On a twin-hulled survey boat, arched frames are bolted to short posts on the decks. This is the post on the outboard side of each hull, where the bolt comes in at a slant.

- Datum: the point where the upright post axis meets the bolt axis, which leans 37° outboard.
- Bolt: M6, tightened to 6 N m (about 5 kN). Its tip ends 0.4 mm beyond the datum.
- A sleeve, 12 mm outside and 6.6 mm bore, stands square to the bolt with its end 7 mm up the bolt axis.
- Below deck is an 8.3 mm blind bore whose floor is 62 mm under the datum. Its upper edge is 27 mm under the datum at worst. A 4 mm pin crosses it 54 mm down, in the plane of the slant.
- Side load 60 N fore and aft, 24 mm above the datum.
- Wet, outdoors, and handled by crews. 40 a year.

A slanted thread needs metal all round it, and a ball gives that whichever way the bolt leans. It also has no corner to catch a hand or a line. So the post is an 18 mm ball on an 8 mm shank, turned in one piece from 316 stainless, then milled and drilled.

A flat is milled square to the bolt, 7 mm from the ball's centre and 11.3 mm across. The sleeve bears on about 66 mm² there, so 5 kN gives 75 MPa. The hole is tapped 10 mm deep, and the bolt uses 7.4 mm of it.

The shank bends most where it leaves the bore: 60 N × 51 mm = 3.1 N m, or 61 MPa in an 8 mm round. Annealed 316 yields at about 200 MPa.

A 4 mm cross hole near the foot sets the slant's direction and stops the post from lifting or turning. The foot is chamfered 1 mm to enter the bore.

The model, in CadQuery:

```python
"""Outer post."""

import math
import cadquery as cq


def tan(angle):
    return math.tan(math.radians(angle))


POST_D = 8
BALL_R, BALL_FLAT, POST_TAP, POST_DRILL = 9, 7, 10, 12
POST_LENGTH, POST_PIN, POST_PIN_D = 62, 54, 4  # the shank stands on the floor of its bore; the cross pin turns the slant into the frame's plane
OUTER_TILT = 37


def half_section(*points):
    """Half the section of a round piece, through (diameter, z)."""
    return cq.Workplane("XZ").polyline([(d / 2, z) for d, z in points]).close()


def blind_hole(d, depth, tap=0, tap_depth=0):
    """The room of a drilled hole below z = 0, tapped if asked."""
    thread = [(tap, 0), (tap, -tap_depth), (d, -tap_depth)] if tap else [(d, 0)]
    section = half_section((0, 0), *thread, (d, -depth), (0, -depth - d / 2 / tan(59)))
    return section.revolve(360, (0, 0), (0, 1))


def post_blank():
    shank = cq.Workplane("XY").circle(POST_D / 2).extrude(-POST_LENGTH).faces("<Z").chamfer(1)
    return cq.Workplane("XY").sphere(BALL_R).union(shank)


tilt = OUTER_TILT

flat = cq.Workplane("XY").workplane(offset=BALL_FLAT).circle(BALL_R).extrude(BALL_R)
tapped_hole = blind_hole(5, POST_DRILL, 6, POST_TAP).translate((0, 0, BALL_FLAT))
pin_hole = cq.Workplane("YZ", origin=(0, 0, -POST_PIN)).circle(POST_PIN_D / 2).extrude(POST_D, both=True)

post = (
    post_blank()
    .cut(flat.rotate((0, 0, 0), (0, 1, 0), tilt))
    .cut(tapped_hole.rotate((0, 0, 0), (0, 1, 0), tilt))
    .cut(pin_hole)
)

result = post
```
